Twelve ribs a year, please, to close the inner end of the drone's outer wing panels. Crews slide these panels on and off by hand.

The section is 280 mm long, about 13 % thick, inside 0.7 mm skins. Positions are given as distance behind the leading edge, then height above the chord line.
- A joiner bar, 18 mm wide and 25 mm deep, passes at (86, 8.4). It is held by its own socket and must not bear on the rib.
- A 6 mm pin with a 10 mm flange sits at (200, 5.5), is fixed in this rib and sets the panel's angle.
- The aileron's plug, 10 × 5 mm, is mated by hand at (125, 8) before the panel goes home. The rib must then slide over it without touching.

The panel twists with up to 4.5 N m at 25 m/s with full aileron.

Only the pin loads this rib. It stands 114 mm behind the bar, so 4.5 N m makes about 40 N. On a 6 mm pin in 3 mm plywood that is 2.2 MPa, which the wood takes easily. So the rib is laser-cut 3 mm plywood, and one cut places all openings truly to each other.

The pin's hole is 6.3 mm, near the middle of the section's height, with over 5 mm of wood above and below. The pin's flange is bonded to the rib's inner face.

The bar's opening is 18.6 × 25.6 mm, so the bar passes with 0.3 mm all round and bears only in its socket. The plug gets an 18 × 12 mm window, which clears it by 3.5 mm or more on each side. A tight hole would pull at the contacts as the panel slides on.

Two 34 × 12 mm slots save weight.

The part in CadQuery (millimetres):

```python
"""Root rib. The aileron's lead comes out loose and is plugged by hand; the rib then slides over the plug and doesn't touch it.
x runs forward from the wing's leading edge, so that places behind it are negative; y runs up from the chord line."""

import math
import cadquery as cq

GLUE = 0.05
PLY = 3  # the plywood's thickness
SIDES = (1, -1)  # upper, lower face
FOIL = [(0.0125, 0.020, -0.013), (0.03, 0.033, -0.019), (0.08, 0.057, -0.027), (0.17, 0.080, -0.033), (0.3, 0.094, -0.035),
        (0.45, 0.091, -0.031), (0.6, 0.073, -0.021), (0.7, 0.056, -0.016)]
CHORD = 280
SKIN, EDGE = 0.7, 0.75  # half the trailing edge
MEMBER_Y = -86
JOINER = (18, 25)
JOINER_Z = 8.4
INCIDENCE_PIN, JOINT_PLUG = (-200, 5.5), (-125, 8)  # x, y of their middles
PLUG_WINDOW = (18, 12)


def lines(*points):
    return [cq.Edge.makeLine(a, b) for a, b in zip(points, points[1:])]


def foil_edges(chord, side, inset=0.0):
    """The upper (1) or lower (-1) face of a wing section, flat: a curve from the leading edge, then a line to the trailing edge."""
    line = [
        cq.Vector(0, 0),
        *(cq.Vector(-a * chord, (u if side > 0 else l) * chord) for a, u, l in FOIL),
        cq.Vector(-chord, side * EDGE),
    ]
    knots = [0.0, *(math.sqrt(a) + a for a, _, _ in FOIL)]
    aft = (line[-1] - line[-2]).normalized()
    ends = [cq.Vector(0, side * 0.17 * chord), aft * (0.63 * chord)]
    curve = cq.Edge.makeSpline(line[:-1], tangents=ends, parameters=knots, scale=False)
    ways = [curve.tangentAt(k, mode="parameter") for k in knots] + [aft]
    points = [p + cq.Vector(-w.y, w.x) * (side * inset) for p, w in zip(line, ways)]
    points[-1] = points[-1] - aft * ((points[-1].x + chord) / aft.x)
    ends[0] = ends[0] * (1 - inset / (0.03 * chord))
    return (
        cq.Edge.makeSpline(points[:-1], tangents=ends, parameters=knots, scale=False),
        cq.Edge.makeLine(*points[-2:]),
    )


def foil_outline(chord, inset=0.0, keep=1.0):
    """A whole wing section, with this share of its straight rear part."""
    (upper, top), (lower, bottom) = (foil_edges(chord, side, inset) for side in SIDES)
    rear = lines(top.positionAt(0), top.positionAt(keep), bottom.positionAt(keep), bottom.positionAt(0))
    return cq.Wire.assembleEdges([upper, *rear, lower])


profile = (
    cq.Sketch()
    .face(foil_outline(CHORD - 0.2, SKIN + GLUE, 0.9))
    .push([(MEMBER_Y, JOINER_Z)])
    .rect(JOINER[0] + 0.6, JOINER[1] + 0.6, mode="s")
    .reset()
    .push([INCIDENCE_PIN])
    .circle(3.15, mode="s")
    .reset()
    .push([JOINT_PLUG])
    .rect(*PLUG_WINDOW, mode="s")
    .reset()
    .push([(-45, 6), (-160, 7.5)])
    .slot(34 - 12, 12, mode="s")
    .reset()
    .clean()  # joins the two curves at the leading edge
)

result = cq.Workplane("XY").placeSketch(profile).extrude(PLY)
```
